Please design the top of a toy quadcopter's body. It closes the body, steadies four drives and lets air down to their motors.

Datum: body centre, z = 0 at the seam, nose toward -y.
- Lower shell: body 95 mm long, 85 wide; arms about 24 wide; 43 mm round pods at (±100, ±100). Noses rise 1.8 mm, 1.05 mm inside its edge.
- Each pod: a 5.9 mm bearing tower on the rotor axis ends at z = 24. An 8.5 mm motor, 9.75 mm inboard along the arm, ends at 9.5 and may not creep up.
- The propeller's skirt, 9.7 mm inside, reaches down to 23.1; its blades stay above 31.
- Plugs and leads reach z = 18 mid-body.
- Eight 1.7 × 6 screws from below: four on the arms, 108 mm out, heads at -2.5, in 4.2 mm sockets with floors at -1.2; four at (±51.2, -48) and (±46.2, 46.9), all 5.5 higher.

Our presses need 0.9 mm walls. 100,000 a year.

The shell is large and must be light, so I mould it in ABS at 0.9 mm, the least that fills. It opens in one direction from the seam, and most inside corners have a 0.5 mm radius.

Each pod rises to a sleeve 8.85 mm across, which leaves 0.4 mm all round inside the propeller's skirt. Only the sleeve's top millimetre closes in on the bearing tower, with 0.1 mm or less each side, so the tower is steadied at its end and goes in freely below.

A raised housing gives room for the motor's leads. A rib inside it ends at 9.75, a quarter of a millimetre over the can, and stops the motor from rising without pressing on it. Four slots of 1.6 × 8 mm in the housing and seven of 1.6 × 6 mm round the sleeve let the propeller's wash in.

Eight 3.8 mm bosses with 1.35 mm pilots take the screws. Their ends enter the lower shell's sockets and line up the halves.

The model, in CadQuery:

```python
"""Upper shell."""

import math
import cadquery as cq

SEAM = 102
SPACING = 200
ARM = SPACING / math.sqrt(2)
ARM_ANGLES = (-45, 45, 135, 225)  # front left, rear left, rear right, front right, as the craft flies
WALL = 0.9
CORNER_R, FOOT_R = 0.5, 0.3  # inside corners between walls, and at the feet of ribs behind a face that shows
STEP = 12
CREST = (24.4, 24, 22.5, 21, 19.5, 17.3, 15, 13, 11.2, 9.6, 8.8, 8.6)  # height along an arm
NOSE = (47.5, 48, 51, 58.5, 68, 77.5, 88, 100, 112)  # outline of nose and tail
FLANK = (42, 44, 50, 59, 68, 77.5, 88, 100, 112)  # outline of the sides
FULLNESS, SEAM_LEAN = 0.35, 0.07  # 0 is an elliptic section; the lean gives the draft at the seam
FLARE, FLARE_RUN = 2.5, 4  # the arm widens into its pod
RIM_END = 82  # where the arm ends inside its pod
POD_R = 21.6
POD_SHOULDER = 10.9
POD_TOP = 13
POD_BOTTOM = -11.4
DECK = POD_BOTTOM + WALL
DISC_R = 15
SLEEVE_D, SLEEVE_TOP = 8.85, 24
HOUSING_X, HOUSING_L, HOUSING_W, HOUSING_TOP = -14.5, 17, 13, 14
INLET_W, INLET_L, INLET_XS = 1.6, 8, (-11.4, -14.2, -17, -19.8)  # the propeller's wash enters over the motor and leaves through the cover
DISC_INLET_L, DISC_INLET_R, DISC_INLET_ANGLES = 6, 9.8, (0, 35, -35, 70, -70, 105, -105)
PIP_D, PIP_H, PIP_PITCH = 1.6, 0.4, 3  # one pip marks the A propellers and their pods, two the B ones
PILOT_D = 1.35
BOSS_D = 3.8
ARM_SCREW = 108
BODY_JOINT = 5.5  # the towers over the legs rise past the seam, which keeps the upper shell's bosses short
SPIGOT = -1.2
PILOT_L = 8
MODULE = 0.3
PINION_TEETH = 9
GEAR_TEETH = 56
CENTRES = MODULE * (PINION_TEETH + GEAR_TEETH) / 2
MOTOR_L = 20
TOWER_D = 5.9
TRACK, TOE_IN = 119.6, 3
BOW_R, BOW_Z = 235, 7  # the legs bow outward on this radius
RING_Y = 51.5
RING_Z = 61
SPLAY = 11
ROOT_Z = 81.5
KNEE = 3


def polar(radius, angle):
    return radius * math.cos(math.radians(angle)), radius * math.sin(math.radians(angle))


def bow(z):
    """How far a skid's middle surface lies inboard at the height z."""
    return math.sqrt(BOW_R**2 - (z - BOW_Z) ** 2) - BOW_R


def leg_centre(z):
    """The middle of a skid's flare at the height z."""
    return cq.Vector(bow(min(z, ROOT_Z - KNEE)), RING_Y - (z - RING_Z) * math.tan(math.radians(SPLAY)), z)


PODS = [cq.Location((0, 0, 0), (0, 0, 1), angle) * cq.Location((ARM, 0, 0)) for angle in ARM_ANGLES]
SKIDS = [cq.Location((TRACK / 2, 0, -SEAM), (0, 0, 1), TOE_IN), cq.Location((-TRACK / 2, 0, -SEAM), (0, 0, 1), 180 - TOE_IN)]
ROOT = leg_centre(ROOT_Z)
PADS = [(skid * cq.Location((ROOT.x, end * ROOT.y, ROOT_Z))).toTuple()[0] for skid in SKIDS for end in (-1, 1)]
ARM_SCREWS = tuple((*polar(ARM_SCREW, angle), 0) for angle in ARM_ANGLES)
BODY_SCREWS = tuple((pad[0], pad[1], BODY_JOINT) for pad in PADS)  # reached through the legs' sockets
SHELL_SCREWS = ARM_SCREWS + BODY_SCREWS


def at(places, shape):
    """The shape at each of these places."""
    return cq.Workplane("XY").newObject([shape.moved(place) for place in places])


def meeting(joined, *parts):
    """The curved edges, off the seam, where the parts of a joined solid meet."""
    own = cq.Compound.makeCompound([edge for part in parts for edge in part.edges().vals()])

    def is_new(edge):
        if edge.geomType() in ("LINE", "CIRCLE"):
            return False
        middle = edge.positionAt(0.5)
        return abs(middle.z) > 0.01 and own.distance(cq.Vertex.makeVertex(*middle.toTuple())) > 1e-3

    return joined.edges().filter(is_new)


def inlet(length, width, top):
    """A slot with round corners that narrows downward from a face at this height."""
    depth = 1.6
    inset = depth * math.tan(math.radians(3))
    mouth = cq.Sketch().rect(length, width).vertices().fillet(0.6)
    floor = cq.Sketch().rect(length - 2 * inset, width - 2 * inset).vertices().fillet(0.6 - inset)
    return (
        cq.Workplane("XY", origin=(0, 0, top + 0.1))
        .placeSketch(mouth, floor.moved(cq.Location((0, 0, -depth))))
        .loft(ruled=True)
        .val()
    )


def fair(guide, distance):
    """The smooth curve that follows a guide, at this distance from the centre."""
    k, f = divmod(abs(distance) / STEP, 1)
    weights = ((1 - f) ** 3, 3 * f**3 - 6 * f**2 + 4, -3 * f**3 + 3 * f**2 + 3 * f + 1, f**3)
    return sum(w * guide[min(abs(int(k) + i - 1), len(guide) - 1)] for i, w in enumerate(weights)) / 6


def rim(outline, x):
    """How far the seam lies from the centre line, at x along one side of the hull."""
    return fair(outline, x) + FLARE * math.exp(min(abs(x) - SPACING / 2 + POD_R, 8) / FLARE_RUN)


def rise(outline, x, y):
    """The hull's height over the seam: that of the crest on the arm's middle, falling to nothing at the outline."""
    out = ((y * y - x * x) / (rim(outline, x) ** 2 - x * x)) ** 2
    left = 1 - (1 - FULLNESS) * out - FULLNESS * out * out
    return fair(CREST, math.hypot(x, y)) * (math.sqrt(left + SEAM_LEAN**2) - SEAM_LEAN) / (math.hypot(1, SEAM_LEAN) - SEAM_LEAN)


def hull_section(outline, along, wall):
    """Points from the arm's middle down to the seam, a share along the arm, set in by the wall."""
    tip = (RIM_END + rim(outline, RIM_END)) / 2
    crest, edge = cq.Vector(along * tip, along * tip, 0), cq.Vector(along * RIM_END, rim(outline, along * RIM_END), 0)
    points, count, h = [], 16, 1e-4
    for k in range(count + 1):
        x, y, _ = (crest + (edge - crest) * (math.sin(1.4 * k / count) / math.sin(1.4))).toTuple()
        slope_x = (rise(outline, x + h, y) - rise(outline, x - h, y)) / (2 * h)
        slope_y = (rise(outline, x, y + h) - rise(outline, x, y - h)) / (2 * h)
        if k == 0:
            slope_x = slope_y = (slope_x + slope_y) / 2
        points.append(cq.Vector(x, y, rise(outline, x, y)) + cq.Vector(slope_x, slope_y, -1).normalized() * wall)
    if along == 1:
        points = [p - cq.Vector(1, 1, 0) * ((p.x + p.y) / 2 - tip) for p in points]
    drop = points[-1].z
    return [p - cq.Vector(0, 0, drop * (k / count) ** 4) for k, p in enumerate(points)]


def hull(wall=0):
    """Body and arms above the seam; with a wall, the room inside them. One arm is lofted, then mirrored."""
    count, sections = 30, []
    for k in range(count + 1):
        nose, flank = (hull_section(outline, k / count, wall) for outline in (NOSE, FLANK))
        halves = nose[::-1], [cq.Vector(p.y, p.x, p.z) for p in flank]
        sections.append(cq.Wire.assembleEdges([cq.Edge.makeSpline(half, parameters=list(range(len(half)))) for half in halves]))
    chord = cq.Edge.makeLine(halves[0][0], halves[1][-1])
    sheets = [face for face in cq.Solid.makeLoft(sections).Faces() if face.geomType() != "PLANE"]
    sheets.append(cq.Face.makeFromWires(cq.Wire.assembleEdges([*sections[-1].Edges(), chord])))
    for plane in ("YZ", "XZ"):
        sheets += [sheet.mirror(plane) for sheet in sheets]
    rims = [edge for edge in cq.Shell.makeShell(sheets).Edges() if abs(edge.positionAt(0.5).z) < 1e-3]
    seam = cq.Face.makeFromWires(cq.Wire.assembleEdges(rims))
    return cq.Workplane(obj=cq.Solid.makeSolid(cq.Shell.makeShell([*sheets, seam])).fix())


def housing(inset):
    """The raised housing over a motor's leads."""
    return (
        cq.Workplane("XY", origin=(HOUSING_X, 0, 4 - inset))
        .slot2D(HOUSING_L + 1 - 2 * inset, HOUSING_W + 1 - 2 * inset)
        .extrude(HOUSING_TOP - 4, taper=3)
        .faces(">Z")
        .edges()
        .fillet(1.4 - inset)
    )


def upper_skin():
    pod = (
        cq.Workplane("XZ")
        .moveTo(0, 0)
        .lineTo(POD_R, 0)
        .lineTo(POD_R - 0.3, 3.5)
        .threePointArc((19.5, 8.1), (DISC_R + 0.1, POD_SHOULDER))
        .lineTo(DISC_R - 0.1, POD_TOP - 0.5)
        .lineTo(DISC_R - 0.6, POD_TOP)
        .lineTo(SLEEVE_D / 2 + 0.12, POD_TOP)
        .lineTo(SLEEVE_D / 2, SLEEVE_TOP)
        .lineTo(0, SLEEVE_TOP)
        .close()
        .revolve(360, (0, 0, 0), (0, 1, 0))
    )
    pod = (
        pod.edges("%CIRCLE")  # the feet of disc and sleeve
        .filter(lambda e: abs(e.Center().z - POD_SHOULDER) < 0.1 or (abs(e.Center().z - POD_TOP) < 0.1 and e.radius() < DISC_R / 2))
        .fillet(CORNER_R)
        .union(housing(0))
        .cut(at([cq.Location((x, 0, 0)) for x in INLET_XS], inlet(INLET_W, INLET_L, HOUSING_TOP)))
        .cut(
            at(
                [cq.Location((0, 0, 0), (0, 0, 1), angle) * cq.Location((DISC_INLET_R, 0, 0)) for angle in DISC_INLET_ANGLES],
                inlet(DISC_INLET_L, INLET_W, POD_TOP),
            )
        )
    )
    body, pods = hull(), at(PODS, pod.val())
    skin = meeting(body.union(pods), body, pods).fillet(CORNER_R)
    pips = [
        place * cq.Location((0.6 - CENTRES, y, HOUSING_TOP - PIP_H))
        for k, place in enumerate(PODS)
        for y in ((0,), (-PIP_PITCH / 2, PIP_PITCH / 2))[k % 2]
    ]
    return skin.union(at(pips, cq.Solid.makeCone(PIP_D / 2 + 0.2, PIP_D / 2 - 0.1, 2 * PIP_H)))


def spigot():
    """The end of a screw boss, which enters its tower in the lower shell."""
    return (
        cq.Workplane("XZ")
        .polyline([(PILOT_D / 2, 0), (BOSS_D / 2, 0), (BOSS_D / 2, SPIGOT + 0.3), (BOSS_D / 2 - 0.3, SPIGOT), (PILOT_D / 2, SPIGOT)])
        .close()
        .revolve(360, (0, 0, 0), (0, 1, 0))
        .val()
    )


def upper_room():
    bore, under = SLEEVE_D / 2 - WALL, POD_TOP - WALL
    pod = (
        cq.Workplane("XZ")
        .moveTo(0, 0)
        .lineTo(POD_R - WALL, 0)
        .lineTo(POD_R - WALL - 0.3, 3.4)
        .threePointArc((18.8, 7.5), (DISC_R - 0.8, POD_SHOULDER - 0.75))
        .lineTo(DISC_R - 1.1, under)
        .lineTo(bore + 0.5, under)
        .lineTo(bore + 0.12, under + 0.5)
        .lineTo(bore, SLEEVE_TOP - 2)
        .lineTo(TOWER_D / 2 + 0.1, SLEEVE_TOP - 1)
        .lineTo(TOWER_D / 2 + 0.08, SLEEVE_TOP)
        .lineTo(0, SLEEVE_TOP)
        .close()
        .revolve(360, (0, 0, 0), (0, 1, 0))
    )
    pod = (
        pod.edges("%CIRCLE")
        .filter(lambda e: abs(e.Center().z - under) < 1e-3 and e.radius() > DISC_R / 2)
        .fillet(CORNER_R)
        .union(housing(WALL))
    )

    # rib that holds the motor down
    rib_x, rib_z = -CENTRES + 0.6, DECK + MOTOR_L + 0.25
    rib = (
        cq.Workplane("XY", origin=(rib_x, 0, rib_z))
        .slot2D(4 + 1, 1, 90)
        .workplane(offset=HOUSING_TOP - rib_z)
        .slot2D(4 + 1.15, 1.15, 90)
        .loft(ruled=True)
    )
    ceiling = HOUSING_TOP - WALL
    foot = cq.selectors.BoxSelector((rib_x - 1, -3, ceiling - 0.1), (rib_x + 1, 3, ceiling + 0.1), boundingbox=True)
    pod = pod.cut(rib).edges(foot).fillet(FOOT_R)

    body = hull(WALL)
    bosses = at(
        [cq.Location(place, (0, 0, 1), math.degrees(math.atan2(place[1], place[0])) + 90) for place in SHELL_SCREWS],
        cq.Solid.makeCone(BOSS_D / 2, BOSS_D / 2 + 0.22, CREST[0]),
    )
    room = meeting(body.cut(bosses), body, bosses).fillet(CORNER_R)
    return room.union(at(PODS, pod.val()))


screws = [cq.Location(place) for place in SHELL_SCREWS]
pilot = cq.Solid.makeCone(PILOT_D / 2, PILOT_D / 2 - 0.075, PILOT_L)
shell = upper_skin().cut(upper_room()).cut(at(screws, pilot)).union(at(screws, spigot()))

result = shell
```
